An aircraft's battery pack of about 100 kg hangs from four upright tubes. This part closes the foot of each tube and gives the pack's screw something to hold.
- Tube: 6061 aluminium, 32 mm outside and 22 mm bore, cut square. The frame is welded, then aged.
- The pack's bearer is pulled up against the part's lower face, which lies 4 mm below the end of the tube.
- One M8 screw comes up from below on the tube's axis and reaches 15 mm above that face.
- Pull in the hardest landing: 0.9 kN a tube.
- The pack is taken down for service, so the thread must stand repeated use.
- 40 a year.

The tube is open at its foot and has no metal on its axis, so the thread needs a body of its own. I turn it from 6061 bar, which welds to the tube. The whole piece is made on the lathe: turned, tapped and parted off, then faced.

A 4 mm flange with the tube's own 32 mm diameter sets the lower face where the bearer needs it, and gives the weld an even joint all round. Above it an 18 mm spigot of 21.8 mm diameter centres the plug in the 22 mm bore, with 0.1 mm of play a side. A 1 mm chamfer leads it in.

The M8 thread goes right through the 22 mm length. The screw engages 15 mm, nearly twice its diameter, which suits aluminium softened by welding and a joint that is opened often. Against that, a pull of 0.9 kN is small. A through hole also taps cleanly.

The model, in CadQuery:

```python
"""Cradle plug."""

import cadquery as cq

CRADLE_POST = (32, 5)
PLUG_FLANGE = 4

PLUG_R = CRADLE_POST[0] / 2 - CRADLE_POST[1] - 0.1
PLUG_OUTSIDE = [(CRADLE_POST[0] / 2, 0), (CRADLE_POST[0] / 2, PLUG_FLANGE), (PLUG_R, PLUG_FLANGE), (PLUG_R, 21), (PLUG_R - 1, 22)]
profile = [(4, 0), *PLUG_OUTSIDE, (4, PLUG_OUTSIDE[-1][1])]

result = cq.Workplane("XZ").polyline(profile).close().revolve(360, (0, 0, 0), (0, 1, 0))
```
